Toggle latches hold two clear plastic covers together across a seam, and behind each latch base and each catch the 3 mm plastic needs something for the screws to hold. Two M4 screws, 17 mm apart and 8 mm long, pass through a 1.5 mm base and the flat plastic wall; the latch pulls with 100 N along the wall, 8 mm out from its face. Covers are taken off for service with the latches left on them, nothing inside can be held with a spanner, and 100 pieces a year are wanted.

Loose nuts would need holding from inside and would press on small spots of plastic. One plate with two threads replaces both nuts and spreads the load.

The pull acts 8 mm off the wall, so it also tips the latch with 100 x 0.008 = 0.8 N m. Over the 17 mm between the screws that is about 47 N, pulling on the plastic. A plate of 34 x 18 mm spreads it well beyond the screws.

I laser-cut it from 3 mm stainless steel 304 and tap the two M4 holes. The screws reach 8 - 1.5 - 3 = 3.5 mm past the wall, so they fill the thread and stand out by only 0.5 mm. The corners have a 4 mm radius, which leaves no sharp point against the plastic.

The part in OpenSCAD (millimetres):

```openscad
// Latch backing.

$fn = 96;

LATCH_HOLES = [48, 65];
BACKING_L = 34;  // behind each latch and catch
BACKING_W = 18;
BACKING_T = 3;
BACKING_R = 4;
HOLE_D = 4;
eps = 0.01;

LATCH_MIDDLE = (LATCH_HOLES[0] + LATCH_HOLES[1]) / 2;

module backing() {
    difference() {
        linear_extrude(BACKING_T)
            offset(r = BACKING_R)
                square([BACKING_L - 2 * BACKING_R, BACKING_W - 2 * BACKING_R], center = true);

        for (x = LATCH_HOLES)
            translate([x - LATCH_MIDDLE, 0, -eps])
                cylinder(d = HOLE_D, h = BACKING_T + 2 * eps);
    }
}

backing();
```
